- This gear is the input of the second planetary stage in a walking aid's drive, and takes its torque from the first stage's carrier.
- Datum: the gear's axis and the carrier's face toward the planets.
- It meshes with three 24-tooth planets, module 0.6, 20 degrees, profile shift -0.3, centred 10.8 mm from the axis. They run in a 60-tooth ring.
- The planets are 7 mm wide and start 0.3 mm from the carrier; a 0.3 mm washer with a 9 mm bore fills that gap.
- The carrier is 4.7 mm thick, and its far face must stay flush.
- Torque: 2.8 N m at peak, both ways, thousands of times a day.
- Runs in grease. The gear slides in between the planets along the axis, unseen.
- 3,000 a year.

A 60-tooth ring and 24-tooth planets leave 60 - 2 × 24 = 12 teeth. So few teeth are undercut at 20 degrees unless they are shifted by at least (17 - 12)/17 = 0.29. A shift of +0.3 does that, and pairs with the planets' -0.3 to keep the 10.8 mm centre distance.

At the 3.6 mm pitch radius, 2.8 N m gives 778 N, or about 260 N at each planet. With reversing load on teeth this small, I take 16MnCr5, case-hardened to 60 HRC.

The teeth simply run on through the carrier and act as the spline there, bonded in a matching socket. That saves a separate shaft, key or shoulder, and lets one hobbing pass cut the whole part. Its length is 12.1 mm: 4.7 in the carrier, 7.3 to the planets' far side and 0.1 of end play.

The tips are chamfered 0.8 mm at both ends, so the gear finds its way into the socket and between the planets.

The part in CadQuery (millimetres):

```python
"""Sun. The second stage's sun; its teeth are also its spline in the first carrier.
z runs from the gear's free end toward the carrier, whose face toward the planets lies at z = 7.4."""

import math
import cadquery as cq


def polar(radius, angle):
    return radius * math.cos(math.radians(angle)), radius * math.sin(math.radians(angle))


MODULE, PRESSURE_ANGLE, SHIFT, BACKLASH = 0.6, 20, 0.3, 0.04
SUN_TEETH = 12
PLANET_W = 7
SHIM_T = 0.3
END_PLAY = 0.1
PIN_DEPTH = 4.7
SUN_LEAD = 0.8
FIRST_CARRIER_T = PIN_DEPTH


def gear_outline(teeth, shift, thinner, tip_d, root_d):
    """Involute teeth, the first of them centred on x."""
    pitch, angle = MODULE * teeth / 2, math.radians(PRESSURE_ANGLE)
    base, involute = pitch * math.cos(angle), lambda a: math.tan(a) - a
    on_pitch = (MODULE * (math.pi / 2 + 2 * shift * math.tan(angle)) - thinner) / 2 / pitch
    half = lambda r: math.degrees(on_pitch + involute(angle) - involute(math.acos(min(base / r, 1))))
    foot, tip, root, step = max(base, root_d / 2), tip_d / 2, root_d / 2, 360 / teeth
    middle = (foot + tip) / 2
    outline = cq.Workplane("XY")
    for k in range(teeth):
        at = k * step
        start = polar(root, at - half(foot))
        outline = outline.lineTo(*start) if k else outline.moveTo(*start)
        outline = (
            outline.lineTo(*polar(foot, at - half(foot)))
            .threePointArc(polar(middle, at - half(middle)), polar(tip, at - half(tip)))
            .lineTo(*polar(tip, at + half(tip)))
            .threePointArc(polar(middle, at + half(middle)), polar(foot, at + half(foot)))
            .lineTo(*polar(root, at + half(foot)))
        )
    return outline.close()


def tip_diameter(teeth, shift):
    return MODULE * (teeth + 2 + 2 * shift)


def spur_outline(teeth, shift):
    return gear_outline(teeth, shift, BACKLASH, tip_diameter(teeth, shift), MODULE * (teeth - 2.5 + 2 * shift))


def chamfered_teeth(teeth, shift, length, lead):
    """The ends of a gear's teeth, and room round them."""
    tip = tip_diameter(teeth, shift)
    return cq.Workplane("XY").circle((tip + 0.2) / 2).extrude(length).edges("%CIRCLE").chamfer(lead + 0.1)


SUN_L = PLANET_W + SHIM_T + END_PLAY + FIRST_CARRIER_T

result = (
    spur_outline(SUN_TEETH, SHIFT)
    .extrude(SUN_L)
    .intersect(chamfered_teeth(SUN_TEETH, SHIFT, SUN_L, SUN_LEAD))
)
```
